- The front platform of a robot vacuum's charging dock: the robot's nose rolls onto it and meets two live contacts.
- Datum: underside of the dock's base plate, below the middle of its front wall; y to the rear. The room's floor is at z = -0.6.
- Base plate: top at z = 2, reaching forward to y = -73.6, 206 mm wide at y = 0.
- Screw bosses: (±70, 7), tops at z = 6.2, for 2.2 mm screws.
- Robot: a swivelling caster, all of it within a 31 mm circle, arrives along x = 0, stops near y = -70 and carries up to 15 N; it must stand at z = 3.8. Charging pads then lie at z = 13.3. While the caster is still on the floor, the robot's underside lies at z = 8.9; it reaches 55 mm ahead of the caster's wheel, and the robot tilts about a rear caster 237 mm behind that wheel.
- Contacts: sprung strips 7 mm wide at x = ±41. Each rises through the top between y = -46 and -28; its tail, at y = -46.5 to -50, must bear up against a face at z = 9.7.
- A window 204 mm wide, held by the dock's hood, begins at z = 9.7, y = -2.6 to 0. The front below it must be closed. Its lower edge has a moulding scar at the middle.
- Mains equipment: flame class V-0.
- 200,000 a year.

The caster needs a low path and the contacts need height, so the plate has two levels. A lip 1.8 mm thick lies on the base with its top at z = 3.8. Ahead of y = -104 it slopes down at about 6° to a 1 mm edge at the floor, which the caster climbs easily.

Two raised lobes at z = 8 flank a channel 55 mm wide at the lip, room for the caster's 31 mm circle and some docking error. On each lobe a small turret rises to 11.5 mm, 1.8 mm below the pads. Its roof is 1.8 mm thick, so its underside lies at 9.7 for the contact's tail; a slot of 8 x 19 mm lets the contact through.

The ramp lies so far forward, from y = -104 to -134, because of the robot's nose, which reaches the turrets' front, at y = -54, when the caster's wheel is at y = -109. With a ramp that starts only at y = -104, the wheel is still on the floor there, and the underside, at z = 8.9, strikes the turrets 2.6 mm below their tops. On this ramp the wheel is 3.8 mm up at that point and the nose 3.8 x 292 / 237 = 4.7 mm, which clears the turrets by 2 mm.

The lip needs the base plate under it as far as the ramp. The base's designer is asked to run the plate on by 30 mm, from y = -73.6 to -103.6, within the apron's outline.

A 3 mm wall closes the front up to 0.2 mm below the window, with a notch 0.6 mm deep for its scar. Behind the wall only a lip for the two screws runs on. Flame-retardant ABS meets V-0 and moulds glossy. All faces draw vertically, so no slide is needed.

The part in build123d (millimetres):

```python
"""Dock apron."""

import math
from functools import cache
from build123d import *

def tan(degrees):
    return math.tan(math.radians(degrees))


def both(*points):
    """Each point and its twin on the other side of the centre line."""
    return [(side * x, y) for x, y in points for side in SIDES]


SIDES = (1, -1)  # left, right
WALL = 2
DRAFT = 1
FINE_DRAFT = 0.6
WALL_R, RIB_R = 1, 0.6  # inside corners between walls, and at the roots of ribs and bosses
SMALL_CLEAR = 2.4
GATE_SUNK = 0.6
DOCK_LIFT = 0.6
DOCK_HALF = 103
DOCK_H = 116
DOCK_SHOULDER = 28
DOCK_TAPER = 6
APRON = ((DOCK_HALF, 0), (99, -44), (82, -90), (48, -124), (0, -134))
LIP_Z, TERRACE_Z, APRON_T, DOCK_WALL_TOP, DOCK_FACE_T = 3.8, 8, 1.8, 9.5, 3
RAMP_Y, RAMP_FOOT, RAMP_EDGE = -104, 0.1 - DOCK_LIFT, 1  # ahead of the base plate the apron runs down to the floor for the caster, which must lift the nose before it reaches the turrets
CONTACTS = both((41, -37))
CONTACT_W = 7
TURRET_Z = 11.5
APRON_SCREWS = both((70, 7))


def poly(points, r=0):
    area = sum(a[0] * b[1] - b[0] * a[1] for a, b in zip(points, (*points[1:], points[0])))
    face = Face(Wire.make_polygon(points if area > 0 else points[::-1]))
    return face.fillet_2d(r, face.vertices()) if r else face


def mirrored(half):
    """The whole of an outline that is given for +x."""
    return [*half, *[(-x, y) for x, y in half[::-1] if x]]


def rect(x0, x1, y0, y1, r=0):
    return poly([(x0, y0), (x1, y0), (x1, y1), (x0, y1)], r)


def panel(w, l, r=0, at=(0, 0)):
    return rect(at[0] - w / 2, at[0] + w / 2, at[1] - l / 2, at[1] + l / 2, r)


def inset_by(points, wall):
    """The corners of an anticlockwise outline, one wall further in."""
    corners = []
    for before, here, after in zip((points[-1], *points), points, (*points[1:], points[0])):
        a, b = (Vector(here) - Vector(before)).normalized(), (Vector(after) - Vector(here)).normalized()
        corner = Vector(here) + Vector(-a.Y - b.Y, a.X + b.X) * (wall / (1 + a.dot(b)))
        corners.append((corner.X, corner.Y))
    return corners


def prism(face, z0, z1, draft=DRAFT, r=0):
    """The outline at z0, drawn to z1 and narrowing by the draft; r rounds the edges at z1."""
    face = face if face.normal_at().Z > 0 else -face
    high = abs(z1 - z0)
    solid = Solid.extrude_taper(face, (0, 0, high), draft) if draft else Solid.extrude(face, (0, 0, high))
    if r:
        solid = solid.fillet(r, solid.faces().sort_by(Axis.Z)[-1].edges())
    return Pos(0, 0, z0) * (solid if z1 > z0 else solid.mirror(Plane.XY))


def cone(d0, d1, z0, z1, at=(0, 0)):
    plane = Plane((*at, z0), x_dir=(1, 0, 0), z_dir=(0, 0, z1 - z0))
    return Solid.make_cylinder(d0 / 2, abs(z1 - z0), plane) if d0 == d1 else Solid.make_cone(d0 / 2, d1 / 2, abs(z1 - z0), plane)


def along_x(face, x0, x1):
    """An outline in (y, z), drawn along x."""
    return Solid.extrude(Plane.YZ.offset(x0) * face, (x1 - x0, 0, 0))


def along_y(face, y0, y1):
    """An outline in (x, z), drawn along y."""
    return Solid.extrude(Plane.XZ.offset(-y0) * face, (0, y1 - y0, 0))


def listed(shapes):
    return shapes if isinstance(shapes, list) else [shapes]


def pad(faces, z0, z1, draft=DRAFT, within=None, r=0):
    solids = [prism(face, z0, z1, draft, r) for face in listed(faces)]
    add([part for solid in solids for part in (solid & within).solids()] if within else solids)


def pocket(faces, z0, z1, draft=DRAFT, r=0):
    add([prism(face, z0, z1, draft, r) for face in listed(faces)], mode=Mode.SUBTRACT)


def round_roots(r=RIB_R, where=lambda middle: True):
    """Rounds the corners in which the last feature meets the piece."""
    fillet([edge for edge in edges(Select.NEW) if where(edge @ 0.5)], r)


def holes(points, d, mouth, end, lead_in=0):
    way = math.copysign(lead_in, end - mouth)
    add([cone(d, d, mouth, end, at) for at in points], mode=Mode.SUBTRACT)
    if lead_in:
        add([cone(d + 2 * lead_in, d, mouth, mouth + way, at) for at in points], mode=Mode.SUBTRACT)


def cut(*solids):
    add(list(solids), mode=Mode.SUBTRACT)


def keep(solid):
    add(solid, mode=Mode.INTERSECT)


DOCK_FOOT = WALL  # top of the base plate


def dock_face(less=0):
    """The hood's outline as seen from the front, in (x, z) above the base plate."""
    high = DOCK_H - DOCK_FOOT - less
    face = poly(mirrored([(DOCK_HALF - less, 0), (DOCK_HALF - less - high * tan(DOCK_TAPER), high)]))
    return face.fillet_2d(DOCK_SHOULDER - less, face.vertices().group_by(Axis.Y)[-1])


def apron_outline():
    return Face(Wire([Edge.make_spline(mirrored(APRON)), Edge.make_line((-DOCK_HALF, 0), (DOCK_HALF, 0))]))


def terrace(wall):
    """The two lobes that carry the contacts, with the caster's channel between them."""
    slope, grow, foot = 40, wall * 0.47, DOCK_FOOT + 1 - 2 * bool(wall)
    lobes = prism(poly(inset_by(mirrored([(74, -70), (94, -34), (98, 30)]), 0.7 * bool(wall)), 14), foot, TERRACE_Z - wall, slope)
    channel = prism(rect(-31 - grow, 31 + grow, -130, -14 + grow, 30 + grow), TERRACE_Z - wall, DOCK_FOOT - 2, slope)
    return lobes - channel


@cache
def make_dock_apron():
    ear, tip = APRON_SCREWS[0][1] + 5, APRON[-1][1] - 1
    slope = (LIP_Z - RAMP_FOOT - RAMP_EDGE) / (RAMP_Y - APRON[-1][1])
    ramp = [(tip, RAMP_FOOT), (RAMP_Y - (DOCK_FOOT - RAMP_FOOT) / slope, RAMP_FOOT), (RAMP_Y, DOCK_FOOT), (1, DOCK_FOOT), (1, LIP_Z), (RAMP_Y, LIP_Z), (tip, RAMP_FOOT + RAMP_EDGE - slope)]
    with BuildPart() as apron:
        pad(apron_outline(), RAMP_FOOT, LIP_Z, 0)
        keep(along_x(poly(ramp), -DOCK_HALF - 5, DOCK_HALF + 5))
        add(terrace(0))
        round_roots(WALL_R, lambda at: at.Z > DOCK_FOOT + 1.1 and at.Y < 0)
        wall = prism(rect(-DOCK_HALF - 1, DOCK_HALF + 1, -DOCK_FACE_T, 0), DOCK_FOOT, DOCK_WALL_TOP, FINE_DRAFT)
        add(wall & (Pos(0, 0, DOCK_FOOT) * along_y(dock_face(0.3), -5, 5)))
        round_roots(WALL_R, lambda at: abs(at.X) < 1 and abs(at.Z - TERRACE_Z) < 0.01)
        pad([panel(CONTACT_W + 12, 36, 8, (x, y - 1.5)) for x, y in CONTACTS], TERRACE_Z - 1, TURRET_Z, 30)
        round_roots(WALL_R)
        under = terrace(APRON_T)
        cut(under.fillet(APRON_T / 2, under.faces().sort_by(Axis.Z)[-1].edges()))
        pocket([panel(CONTACT_W + 7.6, 31.6, 5.8, (x, y - 1.5)) for x, y in CONTACTS], TERRACE_Z - APRON_T - 0.2, TURRET_Z - APRON_T, 25, APRON_T / 2)
        pocket(poly(mirrored([(0, ear), (80, ear), (80, 0), (DOCK_HALF + 5, 0), (DOCK_HALF + 5, 40)])), DOCK_WALL_TOP, 0, 0)  # only the lip for the screws runs on behind the wall
        pocket([panel(CONTACT_W + 1, 19, 1, at) for at in CONTACTS], TERRACE_Z, TURRET_Z + 1)
        pocket(rect(-6, 6, -2, 1), DOCK_WALL_TOP, DOCK_WALL_TOP - GATE_SUNK)  # room for the scar of the window's gate
        holes(APRON_SCREWS, SMALL_CLEAR, TERRACE_Z, TERRACE_Z - 3)
    return apron.part


result = make_dock_apron()
```
